One finger on this part unlatches a drive tray. It slides straight back in a PC-ABS guide 15.2 mm wide and 9.8 mm high at the front, whose walls each open by 0.6° toward the back; distances below run from the guide's left wall at the front and back from the tray's front face. Grooves above and below, from 5.1 to 10.2 mm along and 12.6 mm high overall, end 18.5 mm back and can serve as a stop. The part must push an acetal catch sideways by 2.5 mm on a 45° ramp, which it meets 3.3 to 4.2 mm along, 11.6 to 10.7 mm back. The catch's nose, 3.6 mm high, passes through the guide's left side 14.9 to 17.6 mm back; the catch's body, 22.5 mm back, ends the stroke. Its spring, 3.6 mm thick, crosses from 6.2 mm along to the right, 18.4 mm back at its front, and returns this part through the ramp with 1.3 to 2.3 N. A lock bolt 5.2 mm high enters 1.4 mm from the left, its front 1.9 mm back; 30 N may then be applied. The part may stand 2 mm proud. Any plastic V-0; 100,000 yearly.

The return force is small, so friction decides the material. PA6 V0 slides dry against the guide and the catch, which are different plastics.

The body is 14.8 by 9.4 mm at the face, with 0.2 mm of play all round, and 20.5 mm long, so it is guided over more than its width and does not cock. It stands 0.5 mm proud.

It is a shell with a skin of about 1.3 mm, open at the back. The left side is cut away for bolt and catch, the right side for the spring. The front wall is 1.9 mm thick; the bolt meets its inner face after 0.5 mm of travel.

Inside, a wedge runs back from the front wall and ends in a 45° face, so 2.5 mm of stroke moves the catch 2.5 mm. Lugs above and below run in the grooves and stop the button from coming out. Cavity and core form everything without a slide.

The part in CadQuery (millimetres):

```python
"""Button. x runs to the right, y to the back, z up from the guide's mid-height.

The guide's left wall is at x = 27.6 at the front, the tray's front face at y = -25.5.
"""

from math import radians, tan
import cadquery as cq

PLAY = 0.2
DRAFT = 0.6
EDGE = 0.5
HOOK_YS = (-7.7, -4.9)
BUTTON_XS, BUTTON_Z, BUTTON_Y, STROKE, SKIN = (27.8, 42.6), 4.7, -26, 2.5, 1.3
PLATE_YS, PLATE_Z, LUG_XS, LUG_Y = (-3, -1.1), 6.1, (33, 37.5), -7
NOSE_X = 25.5
NOSE_Y = HOOK_YS[0] - PLAY
WEDGE_XS = (30.6, 31.8)
RAMP = 45
SPRING_Y = -5.3
BOLT_Y = -23.6
BOLT_GAP = 0.5


def block(xs, z, ys):
    """A drafted block: xs by +-z at the first y, narrowing toward the second, lower y."""
    return (
        cq.Workplane("XZ", origin=(sum(xs) / 2, ys[0], 0))
        .rect(xs[1] - xs[0], 2 * z)
        .extrude(ys[0] - ys[1], taper=DRAFT)
    )


def ramp_y(x):
    """The y, at x, of the catch's ramp, on which the wedge pushes it aside."""
    return NOSE_Y - 0.6 - (x - NOSE_X) / tan(radians(RAMP))


(x0, x1), end, inner, floor = BUTTON_XS, PLATE_YS[0] - STROKE, BUTTON_Z - SKIN + 0.2, BOLT_Y - BOLT_GAP

# BUTTON_XS and BUTTON_Z are the size at BUTTON_Y; the body widens toward its end
spread = (end - BUTTON_Y) * tan(radians(DRAFT))
button = (
    block((x0 - spread, x1 + spread), BUTTON_Z + spread, (end, BUTTON_Y))
    .edges("not #Y")
    .fillet(0.8)
    .faces("<Y")
    .edges()
    .chamfer(EDGE)
)
button = button.union(block(LUG_XS, PLATE_Z - PLAY, (end, LUG_Y)))

# hollow, open at the left for bolt and catch, at the right for the spring
for xs, y in (((x0 - 1, x1 - SKIN + 0.2), floor), ((x1 - 3, x1 + 1), SPRING_Y - 5)):
    button = button.cut(block(xs, inner, (end, y)))

a, b = WEDGE_XS
wedge = (
    cq.Workplane("XY", origin=(0, 0, -inner))
    .polyline([
        (a - 0.1, floor),
        (b + 0.1, floor),
        (b, ramp_y(b)),
        (a + 0.3, ramp_y(a + 0.3)),
        (a, ramp_y(a + 0.3)),
    ])
    .close()
    .extrude(2 * inner)
)

result = button.union(wedge)
```
